- Shows the type, ratings and serial number of an industrial robot for as long as it is in use.
- Sits on the side of the cast pedestal, on a milled pad of 89 × 69 mm, sunk between 1.3 and 2.5 mm into the wall.
- From the pad's centre, four M3 threads lie at ±38 mm along and ±28 mm up, 6.5 mm deep.
- Indoors, with cardboard dust, wiping and passing trolleys; no load.
- Yearly need: 400.

The pad sets the outline: 86 × 66 mm leaves 1.5 mm of clearance all round. The sheet is 1 mm thick, so it lies below the wall even where the recess is shallowest, and a passing trolley cannot catch its edge.

Aluminium 5052 does not rust where the paint gets scratched. The blank is laser-cut, tumbled to take the burr off edges that hands will wipe over, and painted. Corners are rounded to 4 mm. Four 3.4 mm holes sit 5 mm from the edges, which keeps the middle free for text.

Painting alone would leave the plate blank, without type, ratings or serial number. So these are laser-engraved afterwards, through the dark red paint to the bright aluminium, where wiping cannot take them off, in characters at least 3 mm high within the 70 × 50 mm between the screw heads. The engraving goes only as deep as the paint, and the serial number differs from plate to plate, so the model leaves the text out.

The model, in CadQuery:

```python
"""Rating plate, lying on its back: the origin is the pad's centre, y points up the wall and z out of it."""

import cadquery as cq


def corners_of(dx, dy):
    return [(dx, dy), (-dx, dy), (-dx, -dy), (dx, -dy)]


CLEAR = {3: 3.4, 4: 4.5, 5: 5.5, 6: 6.6, 8: 9, 10: 11, 14: 15.5}
LABEL_SIZE = (86, 66)
LABEL_T = 1
LABEL_SCREWS = corners_of(38, 28)

result = (
    cq.Workplane("XY")
    .box(*LABEL_SIZE, LABEL_T, centered=(True, True, False))
    .edges("|Z")
    .fillet(4)
    .faces(">Z")
    .workplane(origin=(0, 0, LABEL_T))
    .pushPoints(LABEL_SCREWS)
    .hole(CLEAR[3])
)  # type, ratings and serial number are laser-engraved after painting, only through the paint
```
